A sprung hook clamps a curtain opener to its rod. This arm slides in the side cover and carries the hook from behind. In mm: x outward from the arm's middle, y rearward from the rod's axis, z up from the body's underside.

- Cover rails: y −5.4 (beyond x −0.9) and y 7.2 (beyond x 1); inner guide x −2.95, open within y ±5.4; outer guide x 2.9, y 4.5 to 5.7. Travel 6 down to a buffer at z 22, y 4.7 to 8.7, and 26 up to a stop at z 72, y −8.3 to −5.4.
- Spring: 7 across, axis x 0.75, y 0; coils end at z 81; up to 42 N at the top of the travel.
- Hook frame: seat z 140.5 at x 0, y 0; seats z 125 at x ±5.2, y 33; 2 mm screws.
- Hook's inside: free from 16 to 22 above a line falling rearward at 28° from y 0, z 129.5; the rear roller lies below. Behind y 29.5 and within x ±2.9 it is free down to 7.5 above that line. Over the seats at y 33 it is free from z 125 to 128, within x ±7.8 and y 30 to 36.5; over the seat at y 0 it is free from z 140.5 up, within x ±2.9 and as far as the rollers. A notch 5.9 wide leads out through the rear wall, from z 119 up to the cap's edge at z 125.7.
- Rod: up to 38 across, centre z 108, entering from the front, under the front roller's lower end at y −20.5, z 118.8.
- Hand pull: 60 N upward at y 0.
- 100,000 a year.

The load acts at y 0, but the arm must pass behind a 38 mm rod. That makes a crank, and bending decides the material. The tongue inside the hook is about 4.9 mm deep and 5.4 mm wide: 60 × 30 / 21.5 = 84 MPa. Plastic would yield or creep; die-cast A380 yields near 160 MPa.

The outline is flat and 5.4 mm thick, so it draws sideways with 1.2° of draft. Below the thickest rod it leaves 1 mm. A bevel on the slider's head lets that rod in from the front.

The spring lies in a channel through the slider and loops on a cast post, so it pulls in the load's plane. A bridge joins the two legs beside the channel. An 18 mm runner along the front edge meets the upper stop.

Two ears and the tongue's tip take the screws, in drilled 2.4 mm holes.

CAD program (CadQuery, mm):

```python
"""Right arm."""

import math
import cadquery as cq

FRONT, REAR = -1, 1
SIDES = (1, -1)
DRAFT, DIE_DRAFT, CORE_DRAFT = 0.6, 1.2, 3
DRILLED_CLEAR_D = 2.4
NOTCH_Z = 94.7
SLIDER_Z0, SLIDER_Y, HEAD_Z = 28, {FRONT: -5.2, REAR: 7}, 81
RUNNER_Y, RUNNER_T, RUNNER_L = -8.3, 1.6, 18
SLIDE_PLAY = 0.2
RAIL_T = 1.4
RAIL_X = 25
SPRING_D = 7
SPRING_Z1 = 81
LOOP_POST_D = 3.8
CHANNEL, BRIDGE_Y, BRIDGE_Z0, BRIDGE_Z1, BRIDGE_RELIEF = SPRING_D / 2 + 0.3, 5, 33, 41, 0.3
MOUTH = [(4.5, 88.4), (SLIDER_Y[FRONT], 82.4)]  # bevel that lets a 38 mm rod pass under the front roller
HOOK_X = 24
HOOK_Z = 129.5
SLOPE = 28
ROLLER_START = 2.5
RIDGE_Y = 4.7
RIDGE_TOP = 11
ARM_SCREWS, TIP_SCREW = [(s * 5.2, 33) for s in SIDES], (0, 0)
ARM_W, ARM_Y0, ARM_Y1 = 5.4, 40.3, 47.5
ARM_BACK = [(18.4, HEAD_Z), (26, 94.5), (36.5, 104.3), (ARM_Y1, 110)]
ARM_BELLY = [(ARM_Y0, 112.8), (31.5, 108.3), (20.5, 98), (16.9, 92.4)]
ARM_SEAT_Z, ARM_TOP_Z = 119.4, 125.2
EAR_W, EAR_Y0, EAR_Y1, EAR_Z0, EAR_Z1 = 15.4, 30.2, 36.3, 125, 127
TONGUE_Y, TONGUE_UNDER, TONGUE_OVER, TIP_Y, TIP_T = 38.9, 16.4, 21.4, 2.5, 2  # over the rear roller to the ridge


def rib(x, limits, length, taper):
    """A rib or pocket (y0, y1, z0, z1) that starts at x; it narrows by taper."""
    y0, y1, z0, z1 = limits
    narrowing = 2 * abs(length) * math.tan(math.radians(taper))
    return (
        cq.Workplane("YZ", origin=(x, (y0 + y1) / 2, (z0 + z1) / 2))
        .rect(y1 - y0, z1 - z0)
        .workplane(offset=length)
        .rect(y1 - y0 - narrowing, z1 - z0 - narrowing)
        .loft(ruled=True)
    )


def arm_outline(x, inset=0):
    """Slider, crank and neck; then the tongue under the cap, which takes the rod's load at the hook's ridge."""
    slope = math.radians(SLOPE)
    at_y = lambda y, up: (y, HOOK_Z + (up - y * math.sin(slope)) / math.cos(slope))
    inner, seat = on_leg(ROLLER_START - 0.5, TONGUE_UNDER)[0], HOOK_Z + RIDGE_TOP
    over = [(TONGUE_Y, ARM_TOP_Z), at_y(TONGUE_Y, TONGUE_OVER), at_y(inner, TONGUE_OVER)]
    tip = [(TIP_Y, seat + TIP_T), (-TIP_Y, seat + TIP_T), (-TIP_Y, seat), (RIDGE_Y, seat)]
    under = [at_y(inner, TONGUE_UNDER), at_y(EAR_Y0, TONGUE_UNDER), (EAR_Y0, EAR_Z0 - 0.5), (EAR_Y1, ARM_SEAT_Z), (ARM_Y0, ARM_SEAT_Z)]
    root = SLIDER_Y[REAR], HEAD_Z
    corners = [(SLIDER_Y[FRONT], SLIDER_Z0), (SLIDER_Y[REAR], SLIDER_Z0), root, *ARM_BACK, (ARM_Y1, ARM_TOP_Z), *over, *tip, *under, *ARM_BELLY, *MOUTH]
    blends = dict([*zip(ARM_BACK, (5, 30, 25, 5)), ((ARM_Y1, ARM_TOP_Z), 4), *zip(over, (1.5, 10.5, 10)), *zip(under[:2], (2, 2.5)), (under[-1], 2), *zip(ARM_BELLY, (5, 20, 25, 5))])

    outline = cq.Workplane("YZ", origin=(x, 0, 0))
    axis = cq.Vector(0, 0, 1)
    for i, corner in enumerate(corners):
        here = cq.Vector(*corner)
        before = (here - cq.Vector(*corners[i - 1])).normalized()
        after = (cq.Vector(*corners[(i + 1) % len(corners)]) - here).normalized()
        # Normals into the outline; the radius is negative in a hollow corner
        n0, n1 = axis.cross(before), axis.cross(after)
        mitre = (n0 + n1) * (1 / (1 + n0.dot(n1)))
        radius = math.copysign(blends.get(corner, 0), before.cross(after).z)
        if radius:
            centre = here + mitre * radius
            start, middle, end = [centre - n * (radius - inset) for n in (n0, (n0 + n1).normalized(), n1)]
            outline = outline.lineTo(start.x, start.y).threePointArc((middle.x, middle.y), (end.x, end.y))
        else:
            point = here + mitre * inset
            outline = outline.lineTo(point.x, point.y) if i else outline.moveTo(point.x, point.y)
    return outline.close().val()


def arm_casting():
    """The right arm and its slider, in one piece, before it is drilled."""
    inner, outer, tab = -ARM_W / 2, ARM_W / 2, 1.9 - ARM_W / 2
    rail, channel = SLIDER_Y[REAR] - 0.06, CHANNEL + 0.15
    inset = ARM_W * math.tan(math.radians(DIE_DRAFT))
    arm = cq.Workplane(obj=cq.Solid.makeLoft([arm_outline(inner), arm_outline(outer, inset)], True))
    # Ears for the hook
    for s in SIDES:
        arm = arm.union(rib(0, (EAR_Y0 + 0.1, EAR_Y1, EAR_Z0 - 0.05, EAR_Z1 + 0.05), s * EAR_W / 2, DRAFT))
    # The spring's channel and post, the bridge between the legs, the runner, and the groove for the cover's rear rail
    arm = arm.cut(rib(outer, (-channel, channel, SLIDER_Z0 - 1, SPRING_Z1 + 0.3), -ARM_W, CORE_DRAFT))
    arm = arm.cut(rib(tab, (-CHANNEL, CHANNEL, SPRING_Z1 - 1, MOUTH[0][1] + 1), ARM_W, -CORE_DRAFT))
    post = (
        cq.Workplane("YZ", origin=(tab, 0, SPRING_Z1 + LOOP_POST_D / 2 + 0.15))
        .circle(LOOP_POST_D / 2)
        .extrude(ARM_W - 1.9, taper=DIE_DRAFT)
    )
    arm = arm.union(post)
    arm = arm.union(rib(inner, (-BRIDGE_Y, BRIDGE_Y, BRIDGE_Z0, BRIDGE_Z1), -1.8, DIE_DRAFT))
    arm = arm.cut(rib(inner - BRIDGE_RELIEF, (-2.2, 2.2, BRIDGE_Z0 - 1, BRIDGE_Z1 + 1), 1, -45))
    runner = (
        cq.Workplane("YZ", origin=(inner, RUNNER_Y, SLIDER_Z0))
        .rect(SLIDER_Y[FRONT] + 0.5 - RUNNER_Y, RUNNER_L, centered=False)
        .extrude(RUNNER_T, taper=DIE_DRAFT)
    )
    arm = arm.union(runner)
    return arm.cut(rib(RAIL_X - SLIDE_PLAY - HOOK_X, (rail, rail + RAIL_T + 0.7, HEAD_Z - 1, NOTCH_Z), ARM_W / 2, -DIE_DRAFT))


def make_right_arm():
    # Screw holes
    ear_holes = cq.Workplane("XY", origin=(0, 0, EAR_Z0 - 1)).pushPoints(ARM_SCREWS).circle(DRILLED_CLEAR_D / 2).extrude(4)
    tip_hole = cq.Workplane("XY", origin=(*TIP_SCREW, HOOK_Z + RIDGE_TOP - 1)).circle(DRILLED_CLEAR_D / 2).extrude(4)
    return arm_casting().cut(ear_holes).cut(tip_hole)


def on_leg(along, up, way=REAR):
    """(y, z) of a point on the hook's front or rear leg."""
    sin, cos = math.sin(math.radians(SLOPE)), math.cos(math.radians(SLOPE))
    return way * (along * cos + up * sin), up * cos - along * sin


result = make_right_arm()
```
